Where a screened cable enters an instrument's steel frame, its braid must be anchored and earthed. This piece does both.
- Braid: 2.7 mm across, already supported from inside.
- Frame: a bore of 4.5 mm, ending in a flat shoulder with a 3.2 mm hole through it.
- A hollow screw, 4.3 mm across its end, comes down the bore and clamps the piece on the shoulder. The bore's full thread stops 0.8 mm short of the shoulder, and the screw must not run into that end.
- A tug of 50 N on the cable goes through this piece.
- 200 a year.

Soldering the braid into a ring gives anchor and earth contact in one joint. That points to brass: it takes solder readily and turns fast. The ring is turned, drilled and parted from C360 bar, then tinned.

Its bore is 2.8 mm, leaving 0.05 mm round the braid for solder to creep in. The outside is 4.3 mm, which drops freely into the frame and overlaps the 3.2 mm hole by 0.55 mm all round.

A length of 1.6 mm stops the clamping screw 0.8 mm before the thread ends, so the clamping force goes into the ring and not into the run-out. It also gives 14 mm² of soldered surface, and 50 N over that is only 3.6 MPa.

CAD program (build123d, mm):

```python
"""Braid ferrule. Soldered to the cable's braid: it takes a pull off the leads, and joins the shield to the frame"""

from build123d import *

CABLE_HOLE = 2.8
FERRULE_D = 4.3
FERRULE_T = 1.6
STANDING = (Align.CENTER, Align.CENTER, Align.MIN)

with BuildPart() as ferrule:
    Cylinder(FERRULE_D / 2, FERRULE_T, align=STANDING)
    Hole(CABLE_HOLE / 2)

result = ferrule.part
```
